This is the right wing of a toy insect, fixed to a deck of common bricks. Datum: underside of the wing's root, at its front edge and on the centre line of the stud row; y runs rearward.

Three studs, 4.8 mm across, enter from below at y = 4, 12 and 20. A plate with the matching stud pattern presses on from above at 9.6 mm. The deck ends at y = 24. Bricks on the 8 mm grid stand inboard and ahead of the root. Outboard, a moving knee joint passes 23.5 mm from the centre line; only its pin reaches further in, to 18.6 mm, and stays at least 13 mm above the datum.

The wing should trail well past the body, about 100 mm long, and look like an insect's. It carries only its own weight and a child's handling. Keep it light, since it hangs behind the legs. 50,000 a year, made in the deck's colour.

A spine carries the wing and a thin skirt gives it its outline. The spine is 7.8 mm wide to fit the brick grid, and level at 9.6 mm as far as y = 32. It has four studs on top, and grips the deck's studs below with 0.08 mm of interference. Clamped above and below at three studs, it can hold the 78 mm that overhangs.

Behind the deck the spine bows down to about 2 mm at the tip. The skirt flares outboard to 19 mm from the centre line, clear of the knee at 23.5 and well below its pin. Three slots near the tip and scallops along the inner edge suggest an insect's wing.

To save weight, spine and skirt are hollow from below as far as y = 79 and 77, with walls of about 1.2 to 1.5 mm. The tail behind is solid but for its slots, up to about 3.6 mm thick, and may show slight sink marks there. Injection-moulded ABS matches the bricks in fit and colour. The mould parts at the underside, so the hollows and slots draw straight, and the gate hides on the spine's inner face.

The model, in CadQuery:

```python
"""Right wing."""

from math import radians, tan
import cadquery as cq

RIB_DRAFT = 0.6  # ribs, bores and bricks
CORNER_R = 0.6
WEB_R = 0.4
GRIP = 0.08  # studs, which touch thin walls along lines
PITCH = 8
STUD_D = 4.8
STUD_H = 1.7
BRICK_H = 9.6
BRICK_GAP = 0.1
STUD_SEAT = 2.0
POST_WEB = 1.2
DECK_ROWS = 4
WING_LONG, WING_FLAT, WING_TIP_H, WING_CROWN, WING_WALL = 102, 32, 2.0, (56, 8.5), 1.2
WING_HUMP = ((78, 6.3), (91, 5.2))  # foot and crown of the bow that carries the grille
WING_SCALLOPS, WING_SCALLOP_R = (39.5, 71), 3
WING_GRILLE, WING_SLOT, WING_SLOT_PITCH = (80, 98), 1.0, 2.1
WING_EDGE_H, WING_NICKS = 2.1, (37, 45, 53, 61, 69, 77)
WING_SKIRT = ((0.25, 11, 9.0), (3.5, 17.8, 9.0), (28, 19, 8.9), (34, 18.6, 5.6), (47, 15.5, 4.8), (77, 8.6, 3.4), (97, 4.6, 2.3))


def slope(angle):
    return tan(radians(angle))


def studs(across, along):
    knobs = cq.Workplane("XY").rarray(PITCH, PITCH, across, along).circle(STUD_D / 2).extrude(STUD_H)
    return knobs.faces(">Z").edges().fillet(0.25)


def post(d, high):
    """What stands between the studs inside a brick; a web ties it to both walls."""
    flare = (high - STUD_SEAT) * slope(RIB_DRAFT)
    pillar = (
        cq.Workplane("XZ")
        .polyline([(0, 0), (d / 2, 0), (d / 2, STUD_SEAT), (d / 2 + flare, high), (0, high)])
        .close()
        .revolve(360, (0, 0, 0), (0, 1, 0))
    )
    foot = POST_WEB / 2
    head = foot + high * slope(RIB_DRAFT)
    web = (
        cq.Workplane("YZ")
        .polyline([(-foot, 0), (foot, 0), (head, high), (-head, high)])
        .close()
        .extrude(PITCH / 2, both=True)
    )
    return pillar.union(web)


def skirt(rows, inset):
    """The hollowed flare of a wing, lofted along y; with an inset, the room beneath it."""
    root, low = PITCH / 2 - BRICK_GAP, -0.5 * bool(inset)
    sections = []
    for y, reach, high in rows:
        lean = 1 + (high - WING_EDGE_H) / (reach - root + 2)
        inner = (root + 0.1, high - inset * lean) if inset else (root - 0.3, high)
        outer = (reach - inset - 0.05, WING_EDGE_H - inset)
        sag = (inner[1] - outer[1]) / 4 + 0.01
        section = (
            cq.Workplane("XZ", origin=(0, y, 0))
            .moveTo(*inner)
            .lineTo(inner[0] - 0.12 * bool(inset), low)
            .lineTo(reach - inset, low)
            .lineTo(*outer)
            .threePointArc(((inner[0] + outer[0]) / 2, (inner[1] + outer[1]) / 2 - sag), inner)
            .close()
            .val()
        )
        if inset:
            section = section.fillet2D(WEB_R, [v for v in section.Vertices() if v.Z > 0])
        sections.append(section)
    return cq.Workplane(obj=cq.Solid.makeLoft(sections, True))


def spine_side(inset):
    """Side outline of a wing's spine: level under the studs, then bowed down, and bowed again under the grille."""
    top, tip = BRICK_H - inset, WING_TIP_H - inset
    crown, foot, hump = ((y, z - inset) for y, z in (WING_CROWN, *WING_HUMP))
    return (
        cq.Workplane("YZ")
        .moveTo(WING_FLAT, top)
        .lineTo(-1, top)
        .lineTo(-1, -1)
        .lineTo(WING_LONG + 1, -1)
        .lineTo(WING_LONG + 1, tip)
        .threePointArc(hump, foot)
        .threePointArc(crown, (WING_FLAT, top))
        .close()
        .extrude(PITCH, both=True)
    )


def scallops(r):
    high = BRICK_H + 2
    cones = [
        cq.Solid.makeCone(r, r + high * slope(RIB_DRAFT), high, cq.Vector(-PITCH / 2 - 0.7, y, -1))
        for y in WING_SCALLOPS
    ]
    return cq.Workplane("XY").newObject(cones)


def wing_skin():
    """The left wing from above; its front edge lies at y = 0, the middle of its spine at x = 0."""
    skin = (
        cq.Workplane("XY", origin=(0, (WING_LONG + BRICK_GAP) / 2, 0))
        .rect(PITCH - 2 * BRICK_GAP, WING_LONG - BRICK_GAP)
        .extrude(BRICK_H + 1, taper=RIB_DRAFT)
        .intersect(spine_side(0))
        .union(skirt(WING_SKIRT, 0))
        .cut(scallops(WING_SCALLOP_R))
        .union(studs(1, DECK_ROWS).translate((0, DECK_ROWS * PITCH / 2, BRICK_H)))
    )
    slot_long, spread = WING_GRILLE[1] - WING_GRILLE[0], 2 * BRICK_H * slope(RIB_DRAFT)
    slot = (
        cq.Workplane("XY", origin=(0, sum(WING_GRILLE) / 2, 0))
        .rect(WING_SLOT, slot_long)
        .workplane(offset=BRICK_H)
        .rect(WING_SLOT + spread, slot_long + spread)
        .loft(ruled=True)
    )
    for k in (-1, 0, 1):
        skin = skin.cut(slot.translate((k * WING_SLOT_PITCH, 0, 0)))
    return skin


def make_left_wing():
    seat, hollow_to = STUD_D - GRIP, WING_GRILLE[0] - WING_WALL
    start = (PITCH - seat) / 2
    middle = (start + hollow_to) / 2
    upper = (
        cq.Workplane("XY", origin=(0, middle, STUD_SEAT))
        .rect(seat, hollow_to - start)
        .extrude(BRICK_H, taper=RIB_DRAFT)
    )
    channel = (
        cq.Workplane("XY", origin=(0, middle, 0))
        .rect(seat, hollow_to - start)
        .extrude(STUD_SEAT)
        .union(upper)
        .intersect(spine_side(WING_WALL))
    )
    channel = (
        channel.edges()
        .filter(lambda e: min(v.Z for v in e.Vertices()) > STUD_SEAT + 0.1 and abs(e.Center().x) > 1)
        .fillet(CORNER_R)
        .cut(scallops(WING_SCALLOP_R + WING_WALL))
    )
    pillar = post(PITCH - seat, BRICK_H)
    for k in range(1, DECK_ROWS):  # posts between the studs
        channel = channel.cut(pillar.translate((0, PITCH * k, 0)))

    first, second, *rest = WING_SKIRT[:-1]
    room = skirt([(first[0] + WING_WALL + 0.2, *first[1:]), (second[0] + WING_WALL, *second[1:]), *rest], WING_WALL)
    nicks = (  # nicks in the rim, at the stud pitch
        cq.Workplane("XY")
        .pushPoints([(PITCH / 2 + 2, y) for y in WING_NICKS])
        .box(2 * PITCH, STUD_D - 1, 0.8, centered=(False, True, False))
    )
    return wing_skin().cut(channel).cut(room).cut(nicks)


result = make_left_wing().mirror("YZ")
```
